Each end of a small acid valve must grip and seal a plain plastic tube, tightened by hand. Design the one piece that does this; 20,000 are needed a year. Depths are measured inwards from the end face of the valve's arm.

- Tube: PFA, 6.35 mm outside, at times 6.25 mm, 4.15 mm bore. It passes through the piece into a 6.55 mm socket and stops 14 mm deep.
- Arm: M16 × 1 thread from 2.5 to 13.5 mm deep. Ahead of the thread the arm tapers to 13.5 mm at its end.
- Seat in the arm: a cone 23° from the axis, 11.5 mm across at the end face and 6.7 mm across 5.7 mm deep.
- Hold a 30 N pull on the tube, and 3.45 bar at 65 °C.
- It must not crush the tube if overtightened, and must allow retightening.
- No metal, rubber or loose small pieces.
- At most 30 mm across; the valve's barrel begins 20.5 mm deep.

The ferrule is part of the nut, so there is no small ring to lose. At 20,000 a year the piece is injection moulded in PFA, on a core that unscrews from the thread.

The ferrule's nose is 20° from the axis against the 23° seat, so its tip touches first and is driven onto the tube. The tip has a 6.45 mm bore, 0.1 mm over the tube, and a 0.5 mm land whose square edge bites. The 30 N grip has to be tested.

At first touch about 7 threads are engaged, and the floor is 2 mm from the arm's end. That gives two turns: I expect 1.5 to make the joint, and half a turn is left for retightening. Then the floor meets the arm and spares the tube.

Behind the thread the pocket is 14.8 mm across, inside the thread's crests, so that the core can unscrew. Outside, 36 ribs make the nut 24 mm across. They give fingers a grip and keep the nut from turning in the mould.

CAD program (build123d, mm):

```python
"""Tube nut: origin at its mouth, z along the tube and away from the valve.

ARM_END, NUT_AT and seat_x are measured outwards from the valve's middle; the arm's end face is at ARM_END.
"""

from math import radians, tan
from build123d import *

DRAFT = tan(radians(0.5))  # bore and ribs
GRIP_DRAFT = tan(radians(1))  # outside of the nuts, and short walls
THREAD_D = 16
ARM_END = 28.5
TUBE_D = 6.35  # 1/4 inch PFA tube
SEAT_D, SEAT_ANGLE = 11.5, 23  # cone that closes the ferrule
NUT_D, NUT_L, NUT_R = 22.5, 16, 1.8
RIBS, RIB_D, RIB_L = 36, 1.5, 14.2
NUT_DEPTH, NUT_THREAD_L = 12, 11
POCKET_D = 14.8  # behind the thread, within its crests, so that the core unscrews
FERRULE_D, FERRULE_LAND, FERRULE_ANGLE = 10, 0.5, 20  # the slender nose closes and dents the tube
FERRULE_BORE = TUBE_D + 0.1  # at the tip, whose square edge bites
ROOT_R, NUT_LEAD = 0.6, 0.4  # corners of the floor; lead-ins for thread and tube
NUT_AT = 18.5  # mouth from the valve's middle, with the ferrule just on its seat
TIP_D = FERRULE_BORE + 2 * FERRULE_LAND


def seat_x(d):
    """Where the arm's cone seat has this diameter."""
    return ARM_END - (SEAT_D - d) / 2 / tan(radians(SEAT_ANGLE))


tip_z = seat_x(TIP_D) - NUT_AT
nose_z = tip_z + (FERRULE_D - TIP_D) / 2 / tan(radians(FERRULE_ANGLE))
with BuildPart() as nut:
    with BuildSketch(Plane.XZ) as section:
        Polygon((THREAD_D / 2, 0), (NUT_D / 2, 0), (NUT_D / 2 - GRIP_DRAFT * NUT_L, NUT_L),
                (FERRULE_BORE / 2 + DRAFT * (NUT_L - tip_z), NUT_L), (FERRULE_BORE / 2, tip_z),
                (TIP_D / 2, tip_z), (FERRULE_D / 2, nose_z),
                (FERRULE_D / 2 + GRIP_DRAFT * (NUT_DEPTH - nose_z), NUT_DEPTH),
                (POCKET_D / 2, NUT_DEPTH), (POCKET_D / 2, NUT_THREAD_L), (THREAD_D / 2, NUT_THREAD_L), align=None)
        fillet(section.vertices().group_by(Axis.Y)[-2], ROOT_R)
        fillet(section.vertices().group_by(Axis.Y)[-1].sort_by(Axis.X)[-1], NUT_R)
        chamfer([section.vertices().group_by(Axis.Y)[end].sort_by(Axis.X)[0] for end in (0, -1)], NUT_LEAD)
    revolve(axis=Axis.Z)
    with BuildSketch(), Locations((NUT_D / 2, 0)):
        Circle(RIB_D / 2)
    with BuildSketch(Plane.XY.offset(RIB_L)), Locations((NUT_D / 2 - GRIP_DRAFT * RIB_L, 0)):
        Circle(RIB_D / 2 - DRAFT * RIB_L)
    rib = loft(mode=Mode.PRIVATE)
    with PolarLocations(0, RIBS):
        add(rib)

result = nut.part
```
